Fuel for a drone's turbojets rides in a bay 279 mm long between two bulkheads and 380 mm high from floor to deck, with side rails at y ±173 mm. Sponge pads take 8 mm at the ends, sides and top. At least 25 litres must fit below the fill level, which the vent valve sets 20 mm under the tank's roof. From the bay's centre, with x away from the craft's middle, threaded bosses of 26 mm go in the inner end at y 0, z 140, in the top at x 0 and 80, y 0, and in the bottom at x 60, y 55. Relief valves limit pressure to +0.1 and -0.02 bar. Forty tanks a year.

A seamless tank is the safest way to hold fuel beside electrical gear. At 40 a year rotomoulding suits this best: its simple mould gives one hollow HDPE piece, and the bosses are welded from the same plastic.

The tank fills the padded bay at 263 x 330 x 372 mm, with a 3 mm wall. Inside, up to the fill level, that is 257 x 324 x 346 mm, or 28.8 litres. Grooves and corners bring it to about 28.

Large flat walls would bulge at 0.1 bar. Two waists run along the sides and, stopping short of the corners, across the ends, 65 mm above and below the bay's middle, and grooves run along the top and bottom. They break each wall into narrower panels. Corners are rounded at 12 to 14 mm, so the powder can flow and the wall doesn't thin there. The rims of the end waists are rounded at 12 mm too: left sharp, they would turn the wall by 37° at a bare edge.

The 26 mm holes are drilled after moulding. The grooves lie clear of all four bosses, which need flat ground.

The part in CadQuery (millimetres):

```python
"""Tank."""

import cadquery as cq

HALF_H = 190
INNER_X = 151
OUTER_X = 440
BULK_T = 10
PAD_T = 8
WAIST_Z = (-65, 65)
TANK_BAY = OUTER_X - INNER_X - BULK_T
TANK_L, TANK_W, TANK_WALL, TANK_GROOVE, TOP_GROOVE_Y = TANK_BAY - 2 * PAD_T, 330, 3, 10, 72
TANK_TOP = HALF_H - PAD_T
BOSS_D = 26
BOSS_Z, TOP_BOSS_X, FILL_AT = 140, (0, 80), (60, 55)
BOTH = (-1, 1)


def tank_form(wall=0):
    """Waists along the sides and ends and grooves in top and bottom stiffen it."""
    w, g = TANK_W / 2, TANK_GROOVE
    waist = [(-30, 0), (-20, g), (20, g), (30, 0)]
    half = [(20, g - HALF_H), (30, -HALF_H), (w, -HALF_H), *[(w - d, at + z) for at in WAIST_Z for z, d in waist], (w, TANK_TOP),
            *[(TOP_GROOVE_Y - y, TANK_TOP - d / 2) for y, d in waist]]
    section = cq.Sketch().polygon([*half, *[(-y, z) for y, z in half[::-1]], half[0]]).vertices().fillet(14).reset()
    if wall:
        section = section.wires().offset(-wall, mode="i").reset()
    form = cq.Workplane("YZ").placeSketch(section).extrude(TANK_L / 2 - wall, both=True)
    form = form.faces("|X").edges().fillet(12 - wall)

    r, y = 40 + wall, 190 / 2
    c = r * 0.5 ** 0.5
    for a in BOTH:
        for z in WAIST_Z:
            end_waist = (
                cq.Workplane("XY", origin=(a * (TANK_L / 2 + 32), 0, z))
                .moveTo(0, -y - r)
                .threePointArc((a * c, -y - c), (a * r, -y))
                .lineTo(a * r, y)
                .threePointArc((a * c, y + c), (0, y + r))
                .close()
                .revolve(360, (0, 0, 0), (0, 1, 0))
            )
            form = form.cut(end_waist)
    # The rims of the end waists
    rims = [e for f in form.faces("|X").vals() for rim in f.innerWires() for e in rim.Edges()]
    return form.newObject(rims).fillet(12 - wall)


end_hole = cq.Workplane("YZ", origin=(-TANK_L / 2, 0, BOSS_Z)).circle(BOSS_D / 2).extrude(2 * TANK_WALL)
top_holes = (
    cq.Workplane("XY", origin=(0, 0, TANK_TOP))
    .pushPoints([(x, 0) for x in TOP_BOSS_X])
    .circle(BOSS_D / 2)
    .extrude(-2 * TANK_WALL)
)
fill_hole = cq.Workplane("XY", origin=(*FILL_AT, -HALF_H)).circle(BOSS_D / 2).extrude(2 * TANK_WALL)

tank = tank_form().cut(tank_form(TANK_WALL)).cut(end_hole).cut(top_holes).cut(fill_hole)

result = tank
```
